- This is the clinician's side of an ophthalmoscope head's shell. It carries the focusing wheel.
- Datum: lamp axis, z up from the foot, y toward the clinician. The front half meets it at y 6.
- Base groove: 9.6 across, z 14.1 to 16.1. Flange above: 16.4 across, 1.6 thick, flats 13.2 apart. A ring's cone (radius 10.05 to 10.2, z 14.1 to 16.5) grips the collar.
- Wheel: 50.8 across, y 6.3 to 9.3, centre z 43.7, bore 6; reached from both sides.
- Index button 4.4 wide, foot at z 68.3, moving up 0.8; above it a leaf spring 31 x 3 x 0.3 at z 72.8.
- Sight line z 63, closed by a 6 x 0.5 glass. Number lens 6.5 across, with an 8.9 flange, at z 29.7.
- Two M1.6 x 5 screws with 3.2 heads at x ±12, z 78.
- The brow pushes forward with 50 N at z 78. 50,000 a year.

The brow's push makes 50 N x 62 mm = 3.1 N m at the neck, so the load path comes first. A heel, 19 mm wide and 7 mm high, leads it from the back wall into the collar that the ring grips. The wheel's room cuts into the heel, but leaves the wall behind the wheel 2.4 mm thick there. The rest is a 1.5 mm shell in PC-ABS, moulded with a straight pull.

The wheel turns on a 5.9 mm hub that has no draft, because it centres the lenses; it is cored to keep its wall thin. The wheel's room is cut right through both sides, so a finger reaches the rim.

Above it, two guides 4.5 mm apart hold the button, and pockets hold only the leaf's ends, leaving 28 mm free to bend. The sight hole is 3.2 mm, with a sunk seat for its glass, and the number lens has a 6.7 mm hole. Screw heads sit deep in 3.6 mm wells. Above the sight line a 0.6 mm lip reaches into the front half against dust and stray light.

The part in FreeCAD (millimetres):

```python
"""Cover."""

import FreeCAD as App
import Part
from FreeCAD import Vector
from math import radians, sqrt, tan

WALL, THIN, DRAFT = 1.5, 1.2, 0.6
PLAY, BOND, CLOSE = 0.2, 0.1, 0.05  # running play in all, room for cement a side, play of what locates the optics
SPLIT_Y, BACK_Y, LAP = 6, 12, 0.6  # all depths
NECK = (16.5, 11.6, 11.3, 3.9, 20, 11, 80)
CHIN = (20.3, 17, 11.9, 4.8, 20, 11, 50)
CREASE = (43.3, 23.9, 14, 11, 10, 7, 50)
TEMPLE = (64, 21.3, 11.2, 12.8, 11, 6, 60)
BROW = (86, 18.8, 6.5, 14, 12, 4.8, 76)
BELLY = [(23, 17.1), (25.5, 17.2), (27.5, 17.9), (30, 19.5), (33.5, 21.8), (37, 23.3), (40, 23.9)]  # z, half width
TOP_Z, TOP_R, TOP_EDGE_R, BACK_EDGE_R, BACK_DRAFT = 84.4, 190, 3.4, 2, 4
GLASS_T = 0.5
SCREWS = [(-12, 78), (12, 78)]
SCREW_HOLE_D = 1.8
HEAD_HOLE_D = 3.6
GROOVE_Z = 14.1
FLANGE_Z = 16.1
FLANGE_D = 16.4
HEEL_W, HEEL_TOP, LAND_R = 19, 24.5, 10.9
SKIRT_R, SQUEEZE = (10.05, 10.2), 0.04  # the ring's cone
WHEEL_Z = 43.7
WHEEL_Y = SPLIT_Y + 0.3
WHEEL_R = 25.4
WHEEL_W = 3
SCALLOP_DEPTH = 0.8
SIGHT_Z, SIGHT_D = 63, 3.2
HUB_D = 6
NUMBER_R = 14
MAGNIFIER_D = 6.5
REAR_PANE_D = 6
BUTTON_W = 4.4
BUTTON_H = 5
LEAF_L = 31
LEAF_T = 0.3
LEAF_SPAN = 28
LEAF_PRELOAD = 0.5
FLOOR_Y = BACK_Y - WALL
BUTTON_Z = WHEEL_Z + WHEEL_R - SCALLOP_DEPTH
LEAF_Z = BUTTON_Z + BUTTON_H - LEAF_PRELOAD

FORWARD = Vector(0, -1, 0)  # towards the patient
REARWARD = Vector(0, 1, 0)  # towards the clinician


def drafted_pin(x, y, z, r, length, direction, draft):
    """A round pin that narrows along its direction, or widens if the draft is negative."""
    return Part.makeCone(r, r - length * tan(radians(draft)), length, Vector(x, y, z), direction)


def drafted_block(x, y, z, w, h, length, draft):
    """A block centred on x and z that runs forward from y and narrows, or widens if the draft is negative."""
    d = length * tan(radians(draft))
    return Part.makeWedge(
        x - w / 2 + d, y - length, z - h / 2 + d, z - h / 2, x - w / 2,
        x + w / 2 - d, y, z + h / 2 - d, z + h / 2, x + w / 2,
    )


def back_edges(shape):
    """The edges round the rearmost face."""
    return max(shape.Faces, key=lambda face: face.CenterOfMass.y).Edges


def spline(points):
    curve = Part.BSplineCurve()
    curve.interpolate(points)
    return curve


def outline(inset, y):
    """The shell as seen from the front, or what lies so far inside it."""
    foot = Vector(NECK[1] - inset / 3, y, NECK[0] + inset * 0.8)
    chin = Vector(CHIN[1] - inset, y, CHIN[0] + inset / 2)
    *belly, waist, temple, brow = [Vector(row[1] - inset, y, row[0]) for row in (*BELLY, CREASE, TEMPLE, BROW)]

    def left(point):
        return Vector(-point.x, point.y, point.z)

    # the top corner's arc touches the hollow side and the domed top
    r = TOP_EDGE_R - inset
    side = Part.Circle(waist, temple, brow)
    top_centre = Vector(0, y, TOP_Z - TOP_R)
    to_top, to_side = TOP_R - inset - r, side.Radius + r
    span = side.Center - top_centre
    along = (to_top**2 - to_side**2 + span.Length**2) / (2 * span.Length)
    span.normalize()
    centre = top_centre + span * along + Vector(-span.z, 0, span.x) * sqrt(to_top**2 - along**2)
    shoulder = centre + (side.Center - centre).normalize() * r
    crown = centre + (centre - top_centre).normalize() * r
    corner = centre + (shoulder + crown - centre * 2).normalize() * r

    # from the foot, counterclockwise as seen from the rear
    curves = [
        Part.LineSegment(foot, left(foot)),
        Part.LineSegment(left(foot), left(chin)),
        spline([left(point) for point in (chin, *belly, waist)]),
        Part.Arc(left(waist), left(temple), left(shoulder)),
        Part.Arc(left(shoulder), left(corner), left(crown)),
        Part.Arc(left(crown), Vector(0, y, TOP_Z - inset), crown),
        Part.Arc(crown, corner, shoulder),
        Part.Arc(shoulder, temple, waist),
        spline([waist, *reversed(belly), chin]),
        Part.LineSegment(chin, foot),
    ]
    return Part.Wire([curve.toShape() for curve in curves])


def rear_body(inset, back_y):
    """That outline, carried back with draft to a rounded edge."""
    length = back_y - SPLIT_Y
    back = outline(inset + length * tan(radians(BACK_DRAFT)), back_y)
    body = Part.makeLoft([outline(inset, SPLIT_Y), back], True)
    return body.makeFillet(BACK_EDGE_R - inset, back_edges(body))


def neck():
    """The collar that the ring's cone squeezes, and the level land that its top bears on"""
    foot, top = (r + SQUEEZE for r in SKIRT_R)
    corner, skirt_top = Vector(foot, 0, GROOVE_Z), Vector(top, 0, NECK[0])
    half = Part.makePolygon([
        Vector(0, 0, GROOVE_Z),
        corner - Vector(0.4, 0, 0),
        corner + (skirt_top - corner).normalize() * 0.4,
        skirt_top,
        Vector(LAND_R, 0, NECK[0]),
        Vector(LAND_R, 0, NECK[0] + WALL / 2),
        Vector(0, 0, NECK[0] + WALL / 2),
        Vector(0, 0, GROOVE_Z),
    ])
    collar = Part.Face(half).revolve(Vector(0, 0, 0), Vector(0, 0, 1), 360)
    # the rear part of it, above a floor with draft
    rise = tan(radians(DRAFT))
    x = -CHIN[1]
    rear = Part.makePolygon([
        Vector(x, SPLIT_Y, GROOVE_Z + CLOSE + SPLIT_Y * rise),
        Vector(x, BACK_Y, GROOVE_Z + CLOSE + BACK_Y * rise),
        Vector(x, BACK_Y, CHIN[0]),
        Vector(x, SPLIT_Y, CHIN[0]),
        Vector(x, SPLIT_Y, GROOVE_Z + CLOSE + SPLIT_Y * rise),
    ])
    return collar.common(Part.Face(rear).extrude(Vector(2 * CHIN[1], 0, 0)))


def neck_room():
    """Room for the base's flange"""
    return Part.makeCylinder((FLANGE_D + PLAY) / 2, CHIN[0] - FLANGE_Z, Vector(0, 0, FLANGE_Z))


def lap():
    """Above the wheel the cover's edge reaches into the housing's, against dust and stray light"""
    outer = Part.Face(outline(WALL - LAP - BOND / 2, SPLIT_Y)).extrude(FORWARD * LAP)
    inner = Part.Face(outline(WALL - BOND / 2, SPLIT_Y)).extrude(FORWARD * LAP)
    above = Part.makeBox(2 * WHEEL_R, LAP, TOP_Z, Vector(-WHEEL_R, SPLIT_Y - LAP, SIGHT_Z))
    return outer.cut(inner).common(above)


def wheel_room():
    """Room for the lens wheel, which stands out at both sides."""
    length = WHEEL_W + 2 * (WHEEL_Y - SPLIT_Y)
    room = drafted_pin(0, SPLIT_Y, WHEEL_Z, WHEEL_R + 0.5, length, REARWARD, DRAFT)
    return room.makeFillet(0.3, back_edges(room))


depth = FLOOR_Y - SPLIT_Y
cover = neck().fuse(rear_body(0, BACK_Y)).cut(rear_body(WALL, FLOOR_Y))

# this heel leads a push at the brow into the neck
heel_h = HEEL_TOP - NECK[0] - 1
heel = drafted_block(0, FLOOR_Y + PLAY, HEEL_TOP - heel_h / 2, HEEL_W, heel_h, depth, 1)
cover = cover.fuse(heel).cut(neck_room()).cut(wheel_room()).fuse(lap())

# screw bosses
bosses = [drafted_pin(x, FLOOR_Y, z, HEAD_HOLE_D / 2 + THIN, depth, FORWARD, 1) for x, z in SCREWS]
cover = cover.fuse(bosses)

# spring pockets and button guides
height = depth - PLAY
pocket_z = LEAF_Z + LEAF_T - 0.5
pocket_w = (LEAF_L + PLAY + 2 * THIN - LEAF_SPAN) / 2
pocket_x = (LEAF_SPAN + pocket_w) / 2
slot = drafted_block(0, FLOOR_Y, pocket_z, LEAF_L + PLAY, 1, height, -DRAFT)
pockets = [
    drafted_block(x, FLOOR_Y, pocket_z, pocket_w, 1 + 2 * THIN, height, DRAFT).cut(slot)
    for x in (-pocket_x, pocket_x)
]
guide_x = (BUTTON_W + PLAY / 2 + THIN) / 2
guides = [
    drafted_block(x, FLOOR_Y, BUTTON_Z + 2.8, THIN, 3, height, DRAFT)
    for x in (-guide_x, guide_x)
]
cover = cover.fuse(pockets).fuse(guides)

# the wheel's hub is a seat, without draft
hub = Part.makeCylinder(HUB_D / 2 - CLOSE, depth - 2 * PLAY, Vector(0, FLOOR_Y, WHEEL_Z), FORWARD)
hub_hollow = drafted_pin(0, FLOOR_Y, WHEEL_Z, HUB_D / 2 - THIN, depth, FORWARD, -1)
cover = cover.fuse(hub).cut(hub_hollow)

# screw holes
head_holes = [drafted_pin(x, SPLIT_Y + WALL, z, HEAD_HOLE_D / 2, depth, REARWARD, -1) for x, z in SCREWS]
screw_holes = [Part.makeCylinder(SCREW_HOLE_D / 2, BACK_Y, Vector(x, 0, z), REARWARD) for x, z in SCREWS]
cover = cover.cut(head_holes).cut(screw_holes)

# sight with its pane, and magnifier
sight = Part.makeCylinder(SIGHT_D / 2, BACK_Y, Vector(0, BACK_Y, SIGHT_Z), FORWARD)
pane = Part.makeCylinder((REAR_PANE_D + PLAY) / 2, GLASS_T, Vector(0, BACK_Y, SIGHT_Z), FORWARD)
magnifier = Part.makeCylinder(MAGNIFIER_D / 2 + BOND, BACK_Y, Vector(0, BACK_Y, WHEEL_Z - NUMBER_R), FORWARD)
cover = cover.cut(sight).cut(pane).cut(magnifier)

result = cover.removeSplitter()
Part.show(result)
```
